Three free-running wheels carry a toy airplane of 93 g; each has a soft tyre on a hub. Design the hub, at 300,000 a year.

Measured along the axle from the wheel's middle, outboard positive:

- Axle: steel wire, 1.2 mm in diameter. It is straight from -5.7, where a bend of 2 mm radius ends that comes from the upright leg, whose middle is at -7.7, and a fixed cap 3.6 mm in diameter starts at 1.3. The hub runs between the two.
- Tyre: 22 mm outside, 7 mm wide, with an 8.5 mm bore, from -3.5 to 3.5. It is pressed on from outboard without glue and must not walk off toward the leg.
- Load up to 3.2 N; rolling speed up to 7 m/s, which is about 6,000 rpm, for seconds at a time.
- Grit and damp, no lubrication.

At this load a plain plastic bearing is enough: 3.2 N over 1.2 x 5.9 mm, the bore's length between its chamfers, is 0.45 MPa on average, and about 2.5 MPa at the outboard end, as the load sits only 0.7 mm from it. The hub is therefore a single ABS moulding that turns directly on the wire.

Its bore is 1.45 mm, loose enough to keep turning with some grit in it. The boss is 3.6 mm thick and runs from -5.5 to 1, which leaves 0.2 mm to the start of the bend and 0.3 mm to the cap. Its loose, chamfered bore can slide about 1 mm further, onto the bend, before it stops; the tyre then still clears the leg by more than 1.5 mm, so it never rubs. The boss's length also keeps the wheel from wobbling.

The rim is 9 mm in diameter and stretches the tyre's 8.5 mm bore, which holds it by friction. An 11 mm flange on the inboard side stops it. Rim, web and flange are all 1 mm thick, so they cool evenly. The mould parts at the flange, and a pin from each half forms the bore.

CAD program (CadQuery, mm):

```python
"""Wheel hub."""

import math
import cadquery as cq

RIB_DRAFT = 0.6
WALL = 1
ROOT_R = 0.4  # of inside corners in mouldings
WHEEL_W = 7
HUB_D = 9
HUB_FLANGE_D = 11
HUB_BOSS_D = 3.6
HUB_BORE = 1.45
HUB_IN = 5.5
HUB_OUT = 1


def slope(degrees):
    return math.tan(math.radians(degrees))


rim, boss, side, web, lean = HUB_D / 2, HUB_BOSS_D / 2, WHEEL_W / 2, WALL / 2, slope(RIB_DRAFT) * WHEEL_W
profile = [
    (0, -HUB_IN),
    (boss - lean, -HUB_IN),
    (boss, -web),
    (rim - WALL - lean, -web),
    (rim - WALL, -side - WALL),
    (HUB_FLANGE_D / 2, -side - WALL),
    (HUB_FLANGE_D / 2, -side),
    (rim + lean / 2, -side),
    (rim - lean / 2, side - 0.4),
    (rim - 0.4, side),
    (rim - WALL, side),
    (rim - WALL - lean, web),
    (boss, web),
    (boss - lean, HUB_OUT),
    (0, HUB_OUT),
]
hub = (
    cq.Workplane("XZ")
    .polyline(profile)
    .close()
    .revolve(360, (0, 0), (0, 1))
    .edges("%CIRCLE")
    .filter(lambda edge: abs(edge.Center().z) < web + 0.1)
    .fillet(ROOT_R)
)
hub = hub.cut(cq.Workplane("XY", origin=(0, 0, -HUB_IN - 1)).circle(HUB_BORE / 2).extrude(HUB_IN + HUB_OUT + 2))
hub = hub.edges("%CIRCLE").filter(lambda edge: edge.radius() < HUB_BORE).chamfer(0.3)

result = hub
```
